Two round plastic sleeves meet at the elbow of a robot figure, and the corner between them needs a cover. All sizes start at the point where the sleeves' axes cross.

The upper sleeve is 80 mm across, rises backward at 45°, and ends 34 mm from that point. The front sleeve is 68 mm across, runs level forward, and ends 42 mm from it. Inside both runs a metal tube, 40 mm, bent to a radius of 80 mm; it carries the tray's load. The cover bears a guest's touch, and the upper sleeve with the shoulder's shell at its top, about 0.3 kg together, which are fixed to nothing else. It is threaded over the tube before the sleeves' joints are closed, and holds both sleeves in line.

A tray begins 134 mm ahead, 34 above. The look should be soft, like a puffed joint, painted. Left and right arms take the same piece: 400 a year.

A puffed joint with so little to carry is a hollow ball. It is rotationally moulded in PA6, 3 mm thick, which gives a closed skin without a core; a hole saw then opens it.

The ball is 136 mm across and 118 high. It swallows the end of each sleeve by at least 9 mm, so the cut ends stay hidden, and it ends well short of the tray.

The two holes follow the sleeves' axes, 135° apart. They are 80.4 and 68.4 mm, which leaves 0.2 mm all round for glue. Each cut starts 4 mm inside the sleeve's end, so the sleeve can go to its full depth.

Between the holes the skin stays whole over the top, and that bridge keeps the sleeves at their angle. The upper sleeve and the shoulder's shell weigh 3 N, at most 0.2 m behind the front hole: 0.6 N m, or 0.06 N/mm² on a ring of glue 68 mm across and 3 mm wide, which is little for a structural glue. The bent tube passes through the open inside. The ball is symmetrical left to right, so one piece fits both arms.

CAD program (FreeCAD, mm):

```python
"""Elbow."""

import FreeCAD as App
import Part
from FreeCAD import Vector

GLUE_GAP = 0.2
WALL = 3
ARM_SLOPE = 45
ELBOW_BALL = (68, 59)
UPPER_ARM_D = 80
FOREARM_D = 68
ELBOW_SOCKETS = (34, 42)

X, Y = Vector(1, 0, 0), Vector(0, 1, 0)
UP_THE_ARM = App.Placement(Vector(), App.Rotation(X, ARM_SLOPE - 90))
FORWARD = App.Placement(Vector(), App.Rotation(X, 90))


def sleeve_hole(d, place, inner, outer):
    """A sleeve's seat along the z of a place, between two distances from it; a hole saw of the sleeve's size cuts so much over."""
    hole = Part.makeCylinder(d / 2 + GLUE_GAP, outer - inner, Vector(0, 0, inner))
    return hole.transformed(place.toMatrix())


def elbow_body(grow=0):
    radius, rise = (v + grow for v in ELBOW_BALL)
    ball = Part.makeSphere(radius)
    ball.Placement = App.Placement(Vector(), App.Rotation(X, 60) * App.Rotation(Y, 90))
    squash = App.Matrix()
    squash.scale(1, 1, rise / radius)
    return ball.transformGeometry(squash)


ELBOW_HOLES = [sleeve_hole(d, place, socket - 4, ELBOW_BALL[0] + 2) for d, place, socket in zip((UPPER_ARM_D, FOREARM_D), (UP_THE_ARM, FORWARD), ELBOW_SOCKETS)]

shell = elbow_body().cut(elbow_body(-WALL))
for hole in ELBOW_HOLES:
    shell = shell.cut(hole)

result = shell
Part.show(result)
```
